In a granule spreader, the motor stands in a round plastic pod in the middle of the flow, and its leads leave through a channel to one side; a lid must keep granules and corrosive dust out of both. From the pod's axis, on the plane of its rim, the opening is 52 mm across inside a wall of 58.3 mm, the channel is 13 mm wide inside walls 19.3 mm apart and ends at 58 mm, a ledge for the gate rises 3 mm from the rim's plane at a radius of 63 mm, and the motor's 42 mm reducer rises through the middle. A flat gate turns 3 mm above the rim and mustn't be touched, the lid is dropped over the reducer from above, and 300 are needed a year.

This is a flat cover with little load, but it lies where fertiliser grinds and corrodes. Stainless 304 sheet resists both, and a laser cuts it without any tool, which suits 300 a year.

The outline stays about 0.6 mm inside the outer faces of the walls: a 57 mm disc with an 18 mm wide tongue that reaches 61 mm from the axis. So it lies on the rim with about 2.4 mm of overlap all round, which gives sealant a bed. The tongue's corners are rounded by 2 mm and stay 1.5 mm clear of the ledge.

The middle hole is 42.3 mm, 0.15 mm clear of the reducer all round. That lets the lid drop over it and leaves a gap that sealant can close.

At 2 mm thick, the lid leaves 1 mm below the turning gate. It has no screws, because their heads would stand in that gap.

The part in FreeCAD (millimetres):

```python
"""Pod lid. Closes the pod and its channel round the drive's reducer"""

import FreeCAD as App
import Part
from FreeCAD import Vector

GATE_T = 2

REDUCER_D = 42
HOUSING_WALL = 3
POD_D = 51
SPOKE_W = 18
CHANNEL_END = 58

lid = Part.makeCylinder(POD_D / 2 + HOUSING_WALL, GATE_T)

channel = Part.makeBox(SPOKE_W, CHANNEL_END + HOUSING_WALL, GATE_T, Vector(-SPOKE_W / 2, 0, 0))
end_corners = [
    e for e in channel.Edges
    if abs(e.CenterOfMass.z - GATE_T / 2) < 0.01 and e.CenterOfMass.y > CHANNEL_END
]
channel = channel.makeFillet(2, end_corners)

reducer = Part.makeCylinder(REDUCER_D / 2 + 0.15, GATE_T + 2, Vector(0, 0, -1))

result = lid.fuse(channel).cut(reducer).removeSplitter()
Part.show(result)
```
